A quadcopter's battery is strapped onto a flat plate and must not creep forward when the craft hits something. A pair of pads lies under it; this is the starboard one.

- Datum: x aft, y starboard from the point midway between the four motors.
- The battery weighs 125 g. In a 20 g knock each pad takes half of 25 N along the plate.
- Screw heads sit flush in the plate, in 4.2 mm recesses at (24.4, 0), (26, 8.4), (6.4, 18) and (−5.4, 18.4). They must stay reachable with the pad in place.
- A strap guide lies flush in the plate from y = 10.5 outward, between x = 31 and 54.6.
- The battery gets warm, and the craft is used outdoors.
- 6,000 a year.

Grip and weather both point to rubber, and EPDM stands sun and warmth. The outline is irregular and the top has a pattern, so the pad is pressed in a mould, with 2° of draft on its edge.

The shape follows the free plate between the screws. It is a strip about 5 mm wide at the front, then one about 3 mm wide that slips between the recesses at (24.4, 0) and (26, 8.4) and runs aft to x = 45.4. Every screw can be reached without peeling the pad off.

The area is about 227 mm², so 12.5 N puts only 0.055 MPa of shear on the bond. A self-adhesive back is enough.

At 1.5 mm thick the pad lifts the battery clear of the plate and evens out its soft underside. Small square dimples, 0.4 mm deep and 1.8 mm apart in staggered rows, give the surface edges that grip the wrapping.

CAD program (FreeCAD, mm):

```python
"""Right battery pad. z is up, and the plate's upper face, on which the pad lies, is at z = 30."""

import math
import FreeCAD as App
import Part
from FreeCAD import Vector

TOP = 30
PAD = [(-4.8, 5.5, 0.6), (-0.4, 5.2, 0.6), (2.1, 7.4), (16.1, 7.4), (20.4, 2.5), (36.7, 2.5), (38.2, 1.2), (45.4, 1.2, 0.6), (45.4, 3, 0.6), (42.7, 5.7), (24.6, 5.7), (18.1, 12.3), (0.1, 12.3), (-4.8, 7.4, 0.6)]
PAD_T, PAD_PITCH = 1.5, 1.8


def outline(corners, z=0, inset=0):
    """The closed line at height z through counter-clockwise corners (u, v, radius), moved inward by inset."""
    at = [Vector(c[0], c[1], z) for c in corners]
    runs = []
    for k, corner in enumerate(corners):
        come = (at[k] - at[k - 1]).normalize()
        go = (at[(k + 1) % len(at)] - at[k]).normalize()
        turn = come.getAngle(go)
        left = Vector(0, 0, 1).cross(come + go).normalize()
        tip = at[k] + left * (inset / math.cos(turn / 2))
        if len(corner) > 2:
            r = max(corner[2] - inset, 0.2)
            leg = r * math.tan(turn / 2)
            runs.append((tip - come * leg, tip + left * (r / math.cos(turn / 2) - r), tip + go * leg))
        else:
            runs.append((tip,))
    edges = []
    for run, after in zip(runs, runs[1:] + runs[:1]):
        if len(run) == 3:
            edges.append(Part.Arc(*run).toShape())
        edges.append(Part.LineSegment(run[-1], after[0]).toShape())
    return Part.Wire(edges)


def prism(corners, start, end, draft):
    """The outline at height start, drawn to height end and narrowing by the draft."""
    lean = abs(end - start) * math.tan(math.radians(draft))
    return Part.makeLoft([outline(corners, start), outline(corners, end, lean)], True, True)


def diamond(at, radius, z, height):
    """An upright square prism with its corners on the x and y directions from its centre."""
    points = [Vector(at.x + dx * radius, at.y + dy * radius, z)
              for dx, dy in [(1, 0), (0, 1), (-1, 0), (0, -1), (1, 0)]]
    return Part.Face(Part.makePolygon(points)).extrude(Vector(0, 0, height))


def make_right_pad():
    field = Part.Face(outline(PAD, inset=0.7))
    grid = [Vector((i + k % 2 / 2) * PAD_PITCH - 4, k * PAD_PITCH / 2 + 0.5, 0) for i in range(28) for k in range(14)]
    # points on the edge of the field count as inside
    inside = [at for at in grid if field.distToShape(Part.Vertex(at))[0] < 1e-6]
    pad = prism(PAD, TOP, TOP + PAD_T, 2)
    return pad.cut([diamond(at, 0.5, TOP + PAD_T, -0.4) for at in inside])


result = make_right_pad()
Part.show(result)
```
